A mower's battery is a block of flat-sided cells, clamped between two end plates. Something has to fill the gaps between the cells.

Each cell is 72 mm thick, 174 mm wide and 204 mm tall, in an aluminium can. The upright edges are rounded to 4 mm and the top edges have a 3 mm chamfer. The gap between neighbours is 2 mm nominal. It varies with the cells' tolerance and closes a little as they swell with charge and age.

The filler must keep the cans apart, stop them rubbing as the machine shakes, and stay in place while the stack is put together. There are 18 such gaps in each battery, counting those at the ends, so 18,000 pieces a year.

The gap isn't constant, so the filler has to be springy. A hard spacer would leave some cells loose and press others too much. I use foam 3 mm thick, squeezed to 2 mm in the nominal gap. It can open to follow a thin cell and still has some give left when the cells swell.

The can's flat side is 174 - 2 x 4 = 166 mm wide, and the pad is exactly that. It is 196 mm tall, which keeps it 4 mm from the top and bottom edges and off the chamfer. Past the flat it would only bulge out.

Both faces are self-adhesive, so each pad holds its place during stacking. A plain rectangle with rounded corners comes off a steel-rule die, a cheap tool for 18,000 a year.

CAD program (CadQuery, mm):

```python
"""Cell pad. Self-adhesive on both faces. It takes up the cells' tolerance and their swelling."""

import cadquery as cq

CELL_W = 174
CELL_H = 204
CELL_PAD_T = 3

result = (
    cq.Workplane("XY")
    .rect(CELL_W - 8, CELL_H - 8)
    .extrude(CELL_PAD_T)
    .edges("|Z")
    .fillet(4)
)
```
